We need the slipping gear of a small clutch. It passes a toy robot's wheel drive on, and jumps when a child holds the wheel.

Take the ratchet disc's face as zero. Six radial ridges stand on it, 0.6 mm high, with 45° flanks and a 0.3 mm crest, from radius 3 to 4.4. The gear turns loose on a nylon sleeve of 4.2 to 4.25 mm. A spring, 5.8 mm outside and 4.8 long as fitted, presses it on the ridges from a flange at 6.1 mm, with 5.3 N, rising to 6.9 N at the jump.

The driving pinion is acetal, with 10 teeth of module 0.5 shifted by +0.3. Its axis is 9.55 mm away, and its teeth reach from -2 to 5 mm, where a larger wheel follows. The ratio is 2.8:1. The clutch slips at 31 mN m and runs in grease. Yearly need: 120,000.

A ratio of 2.8 on 10 teeth makes 28. I shift them by -0.3 module to balance the pinion, which keeps the centre distance near standard.

The spring has to end at 1.3 mm, so it sits in a counterbore of 6 mm, 0.9 deep, in a gear 2.2 mm thick. That leaves the teeth their full face and centres the spring. Six notches in the other side match the ridges and are 0.15 mm longer at each end. Between notch and spring seat 0.7 mm of web remains.

At a jump the gear lifts to 2.8 mm and stays on the pinion. The tooth force is 31 / 7 = 4.4 N. At the tip it acts 1.05 mm above the root, where a tooth is 0.73 mm thick: 6 x 4.4 x 1.05 / (2.2 x 0.73²) = 24 MPa, about half the yield of moist nylon. That suits moulded nylon, which also runs on the acetal pinion and ridges without like on like. The sleeve is nylon too, but the gear turns on it only while the clutch slips, in grease. The bore of 4.35 mm leaves at least 0.1 on the sleeve.

CAD program (CadQuery, mm):

```python
"""Idler gear."""

from math import acos, cos, pi, radians, sin, tan
import cadquery as cq

PRESSURE_ANGLE = 20
DRAFT = 0.6
FINE_MODULE = 0.5
SHIFT = 0.3  # profile shift of every pinion
IDLER_TEETH = 28
RATCHET_TEETH, RATCHET_H = 6, 0.6
IDLER_RIDGES = (3, 4.4)
SPRING_D = 5.8
IDLER_SLEEVE_D = 4.2
IDLER_FACE = 2.2
SPRING_SEAT = 0.9


def grown(span, by):
    return span[0] - by, span[1] + by


def polar(radius, angle):
    return radius * cos(angle), radius * sin(angle)


def flank(module, teeth, shift=0, backlash=0, addendum=1):
    """An involute flank from root to tip, as points (radius, half the tooth's angle)."""
    pressure, pitch = radians(PRESSURE_ANGLE), module * teeth / 2
    base, root, tip = pitch * cos(pressure), pitch - module * (1.25 - shift), pitch + module * (addendum + shift)
    involute = lambda angle: tan(angle) - angle
    half = (pi / 2 + 2 * shift * tan(pressure) - backlash / module) / teeth + involute(pressure)
    radii = [root, base, (base + tip) / 2, tip]
    return [(r, half - involute(acos(min(base / r, 1)))) for r in radii]


def toothed(side, teeth):
    """A gear's outline from one flank; a tooth points along x."""
    step = 2 * pi / teeth
    (root, root_half), tip = side[0], side[-1][0]
    outline = cq.Workplane("XY").moveTo(*polar(root, -root_half))
    for k in range(teeth):
        at = k * step
        rising, falling = ([polar(r, at + way * half) for r, half in side] for way in (-1, 1))
        outline = (
            outline.lineTo(*rising[1])
            .threePointArc(rising[2], rising[3])
            .threePointArc(polar(tip, at), falling[3])
            .threePointArc(falling[2], falling[1])
            .lineTo(*falling[0])
            .threePointArc(polar(root, at + step / 2), polar(root, at + step - root_half))
        )
    return outline.close()


def fine_wheel(teeth, shift=-SHIFT, backlash=0.06):
    return toothed(flank(FINE_MODULE, teeth, shift, backlash), teeth)


def ratchet(radii):
    """Ridges with flanks at 45 degrees, standing on z = 0: they lift a gear against its spring when the drive is blocked or forced."""
    ridge = (
        cq.Workplane("YZ")
        .polyline([(-RATCHET_H - 0.15, 0), (RATCHET_H + 0.15, 0), (0.15, RATCHET_H), (-0.15, RATCHET_H)])
        .close()
        .extrude(radii[1] - radii[0])
        .val()
    )
    return cq.Workplane("XY").polarArray(radii[0], 0, 360, RATCHET_TEETH).eachpoint(lambda loc: ridge.moved(loc))


# The sleeve's bore narrows upwards, the spring's seat narrows downwards
slope = tan(radians(DRAFT))
sleeve_r, spring_r = (IDLER_SLEEVE_D + 0.15) / 2, (SPRING_D + 0.2) / 2
seat_z = IDLER_FACE - SPRING_SEAT
bore = (
    cq.Workplane("XZ")
    .polyline([
        (0, 0),
        (sleeve_r + IDLER_FACE * slope, 0),
        (sleeve_r + SPRING_SEAT * slope, seat_z),
        (spring_r, seat_z),
        (spring_r + SPRING_SEAT * slope, IDLER_FACE),
        (0, IDLER_FACE),
    ])
    .close()
    .revolve(360, (0, 0, 0), (0, 1, 0))
)

result = (
    fine_wheel(IDLER_TEETH)
    .extrude(IDLER_FACE)
    .cut(bore)
    .cut(ratchet(grown(IDLER_RIDGES, 0.15)))
)
```
